At each end of a robot's travel an inductive switch on the carriage must see a target on the beam, and this is that target. The switch looks straight down; its face is 10 mm above the beam's top and centred 1.5 mm outside the beam's side. It senses an edge reliably at 1 mm. Two M4 threads, 12 mm apart, lie in the beam's side 26 mm below its top, centred 18.5 mm beyond the switch's place at the stroke's end. The signal must come 2.5 mm past that end, be adjustable by a few millimetres, and last until the carriage stands 30 mm past it. The beam's top corner is rounded by 12 mm, and a block passes 11 mm off its side. Quantity: 400 a year.

A flat plate on the beam's side does the job: at 3 mm thick, its middle lies right under the switch. It is laser-cut from S235 and zinc-plated, since paint would chip where the screws clamp.

The upper edge stands 35 mm above the screws, 9 mm above the beam, and leaves the 1 mm gap. Below the beam's rounded corner the plate has flat metal behind it.

The carriage can travel 27.5 mm after the switch trips, so the flag is 32 mm wide and still covers the switch at the end. One slot, 25 × 4.5 mm, takes both screws and lets the flag slide 4.5 mm either way; its corners are rounded by 2 mm, so in the middle setting the upper edge has its full height from 4.5 to 32.5 mm past the stroke's end. Set the flag 2 mm toward the stroke, and the full height runs from 2.5 to 30.5 mm, as the signal needs. Set it at most 2.5 mm that way, and that edge still reaches the 30 mm; set fully that way, it would end at 28 mm. With button heads 2.2 mm high, it stands 5.2 mm off the beam and clears the passing block.

The part in build123d (millimetres):

```python
"""Limit flag. Its slot sets the point at which the limit switch trips. The origin lies in the middle of the slot, on the beam's side; y points down, so the sensed edge is at -y, and z points away from the beam."""

from collections import namedtuple
from build123d import *

SWITCH_L = 34
PEDESTAL_TOP = 331
FLANGE_T = 12
BEAM_H = 145
BEAM_Z = PEDESTAL_TOP + FLANGE_T
BEAM_TOP = BEAM_Z + BEAM_H
DOG_H = 8
FLAG_W = 32
FLAG_H = 44
FLAG_T = 3
FLAG_SLOT = 25
FLAG_SCREW_Z = 462
SENSE_GAP = 2
FLAG_GAP = 1  # the flag shows its switch only an edge, so it must stand close
EDGE_SWITCH_Z = BEAM_TOP + DOG_H + SENSE_GAP + SWITCH_L
Thread = namedtuple("Thread", "pitch clear bore head key button dome")
THREADS = {3: Thread(0.5, 3.4, 6, 5.5, 2.5, 5.7, 1.65), 4: Thread(0.7, 4.5, 8, 7, 3, 7.6, 2.2), 5: Thread(0.8, 5.5, 10, 8.5, 4, 9.5, 2.75),
           6: Thread(1, 6.6, 11, 10, 5, 10.5, 3.3), 8: Thread(1.25, 9, 15, 13, 6, 14, 4.4)}
CUT = Mode.SUBTRACT

top = EDGE_SWITCH_Z - SWITCH_L - FLAG_GAP - FLAG_SCREW_Z
with BuildPart() as flag:
    with BuildSketch():
        with Locations((0, FLAG_H / 2 - top)):
            RectangleRounded(FLAG_W, FLAG_H, 2)
        SlotOverall(FLAG_SLOT, THREADS[4].clear, mode=CUT)
    extrude(amount=FLAG_T)

result = flag.part
```
